- A robot's trailing bar has two side plates with a row of rollers between them, on which its heel rides at the foot of a stair. This part reinforces the heel's lower edge on the outer face of each plate.
- Datum: the first roller pin, with x rearward and y up.
- Pins: five to be held, at x = 0, 19, 38, 57 and 76, each 1.5 mm lower than the last. They are 7.03 mm in diameter and stand 3.3 mm out of the plate, the last 1 mm tapered.
- Plate: 4.76 mm aluminium; its edge runs 7 mm below the first pin and 6.7 mm below the fifth.
- Rollers: 18.4 mm in diameter. They must touch the ground first.
- Other pins stand out at (-5, 18) and (95, -7.5).
- Load: the robot's 730 N on one roller, shared by the pin's two ends; wet and gritty ground.
- Need: 120 a year.

Each pin end brings 365 N into a plate only 4.76 mm thick. A second layer on the same pins spreads that load without a thicker plate everywhere. With 2.28 mm more, the bearing pressure falls from 365 / (7 × 4.76) = 11 MPa to 365 / (7 × 7.04) = 7.4 MPa, and the exposed edge is half as thick again.

The strip is laser-cut from 6061 sheet, and its holes are drilled and reamed to 7.00 mm. The 7.03 mm pins press into them and hold it, so it needs no screws. Its 2.28 mm match the pins' full-diameter length.

The lower edge runs 7 mm below the pins, at most 0.3 mm past the plate's, so the rollers stand 2.2 mm proud. The upper edge rises to 11 mm at the front and stays clear of the pin at (-5, 18). The rear end stops about 8.5 mm short of the next pin in the row. The strip is anodised against the wet.

The model, in build123d:

```python
"""Skid strip. The first pin lies at y = 366, z = 36: the brief's x runs along y here and its y along z. The strip lies on the plate at x = 0."""

import math
from build123d import *

NX = (-1, 0, 0)
CUT = Mode.SUBTRACT
SHEET_2 = 2.28
ON_BASE = (Align.CENTER, Align.CENTER, Align.MIN)


def facing(point, way, x=None):
    """The place at a point whose z axis runs along `way`."""
    return Plane(origin=point, x_dir=x, z_dir=way).location


SKID_ROW = [(366 + 19 * k, 36 - 1.5 * k) for k in range(7)]
SKID_EDGE = 7


def rod(d, length, way, *points, mode=Mode.ADD):
    with Locations(*[facing(p, way) for p in points]):
        Cylinder(d / 2, length, align=ON_BASE, mode=mode)


def drill(d, depth, way, *points):
    """Holes into a face that looks along `way`."""
    rod(d, depth, -Vector(way), *points, mode=CUT)


def belt_line(circles):
    """The taut line round circles (x, y, r), anticlockwise; r is negative in a hollow, and left out at a sharp corner."""
    circles = [(*c, 0)[:3] for c in circles]
    runs, edges = [], []
    for (x0, y0, r0), (x1, y1, r1) in zip(circles, circles[1:] + circles[:1]):
        slope = math.atan2(y1 - y0, x1 - x0) + math.asin((r0 - r1) / math.hypot(x1 - x0, y1 - y0))
        out = Vector(math.sin(slope), -math.cos(slope))
        runs.append((Vector(x0, y0) + out * r0, Vector(x1, y1) + out * r1))
    for (start, end), (onward, _) in zip(runs, runs[1:] + runs[:1]):
        edges.append(Edge.make_line(start, end))
        if (onward - end).length > 1e-6:
            edges.append(Edge.make_tangent_arc(end, end - start, onward))
    return Wire(edges)


def wrap(*circles, mode=Mode.ADD):
    """Sketches the face inside a taut line round circles."""
    add(Face(belt_line(circles)), mode=mode)


(x0, z0), (x1, z1) = SKID_ROW[0], SKID_ROW[4]
with BuildPart() as strip:  # doubles the heel's edge
    with BuildSketch(Plane.YZ):
        wrap((x0, z0, SKID_EDGE), (x1, z1, SKID_EDGE), (x1 + 2, z1 + 9, 4), (x0 - 6, z0 + 7, 4))
    extrude(amount=SHEET_2)
    drill(7, SHEET_2, NX, *[(0, *p) for p in SKID_ROW[:5]])

result = strip.part
```
